- The key top for a letter or number, struck by a finger thousands of times a day.
- Datum: the switch's axis; heights above the circuit board.
- Switch stem: a cross 4 mm across with 1.2 mm arms, from 11.6 to 15.2 high. It sinks 4 mm against 0.6 N. The cap must pull off by hand.
- Switch housing: a 15.6 mm square collar up to 6 high, then 14 mm square narrowing to 11 at 11.6. The stem's mouth in it is 7.2 x 6.6 mm.
- Like keys stand 19 mm away on all four sides.
- The keyboard's deck is at 10.5; key tops may reach 24.5.
- 60 per keyboard: 1,800,000 a year.

At 1.8 million a year this is a job for a many-cavity mould, in ABS, with thin even walls for a short cycle. The skirt is 18.2 mm square, which leaves 0.8 mm between neighbours. It tapers to about 12.6 mm at the top, so a finger meets one key at a time. The top is hollowed across by about 0.5 mm to centre the finger.

The skirt begins at 10.3, just below the deck. Fully pressed it is at 6.3 and still clears the housing's collar by 0.3 mm. Walls are 1.2 mm, and so is the roof at its thinnest.

A 5.6 mm boss grips the cross. It dips into the housing's 6.6 mm mouth at the bottom of the stroke, so it can't be much thicker. Its pocket is 0.04 mm tight and 2.9 mm deep, and the boss is cored above it against sink marks. The core is only 1.6 mm wide, as it must pass through the cross, and it leaves a ring over 2 mm thick under the 1.2 mm roof. A shallow sink can therefore still show on the top, so the mould needs a fine spark-eroded texture there to hide it.

The part in FreeCAD (millimetres):

```python
"""Light cap. A hollow cap as it stands on its switch; z = 0 is the top of the board."""

import math

import FreeCAD as App
import Part
from FreeCAD import Vector

U = 19
SKIRT_Z, CAP_Z, CAP_GAP, CAP_LEAN, CAP_WALL, CAP_ROOF, DISH = 10.3, 20.5, 0.4, 2.8, 1.2, 1.8, 0.5
CROSS = (4, 1.2)
CROSS_TOP = 15.2
CROSS_IN = 2.9


def cap_section(z, inset, r):
    side = U - 2 * inset
    a, b = side / 2, side / 2 - r
    up = Vector(0, 0, 1)
    return Part.Wire([
        Part.makeLine(Vector(a, -b, z), Vector(a, b, z)),
        Part.makeCircle(r, Vector(b, b, z), up, 0, 90),
        Part.makeLine(Vector(b, a, z), Vector(-b, a, z)),
        Part.makeCircle(r, Vector(-b, b, z), up, 90, 180),
        Part.makeLine(Vector(-a, b, z), Vector(-a, -b, z)),
        Part.makeCircle(r, Vector(-b, -b, z), up, 180, 270),
        Part.makeLine(Vector(-b, -a, z), Vector(b, -a, z)),
        Part.makeCircle(r, Vector(b, -b, z), up, 270, 360),
    ])


def cross(z, height, less=0):
    length, width = CROSS[0] - less, CROSS[1] - less
    along_x = Part.makeBox(length, width, height, Vector(-length / 2, -width / 2, z))
    along_y = Part.makeBox(width, length, height, Vector(-width / 2, -length / 2, z))
    return along_x.fuse(along_y).removeSplitter()


def stem_boss(stem_top, ceiling, taper=1):
    """Hangs from a cap's ceiling, and grips the stem's cross."""
    bottom = stem_top - CROSS_IN
    height = ceiling - bottom
    boss = Part.makeCone(2.8, 2.8 + height * math.tan(math.radians(taper)), height, Vector(0, 0, bottom))
    grip = cross(bottom, CROSS_IN, 0.04)
    # cores the boss
    depth = ceiling - stem_top
    core = Part.makeCone(0.8, 0.8 - depth * math.tan(math.radians(0.6)), depth, Vector(0, 0, stem_top))
    return boss.cut(grip).cut(core)


ceiling, half = CAP_Z - CAP_ROOF, U / 2 - CAP_GAP - CAP_LEAN

key = Part.makeLoft(
    [cap_section(SKIRT_Z, CAP_GAP, 0.8), cap_section(CAP_Z, CAP_GAP + CAP_LEAN, 1.2)],
    True,  # solid
    True,  # ruled
)

r = (half**2 + DISH**2) / (2 * DISH) + 2
dish = Part.makeCylinder(r + 0.1, 2 * U, Vector(0, -U, CAP_Z - DISH + r), Vector(0, 1, 0))

inner = CAP_GAP + CAP_WALL
hollow = Part.makeLoft(
    [
        cap_section(SKIRT_Z, inner, 0.4),
        cap_section(ceiling, inner + CAP_LEAN * (ceiling - SKIRT_Z) / (CAP_Z - SKIRT_Z), 0.4),
    ],
    True,
    True,
)

result = key.cut(dish).cut(hollow).fuse(stem_boss(CROSS_TOP, ceiling))
Part.show(result)
```
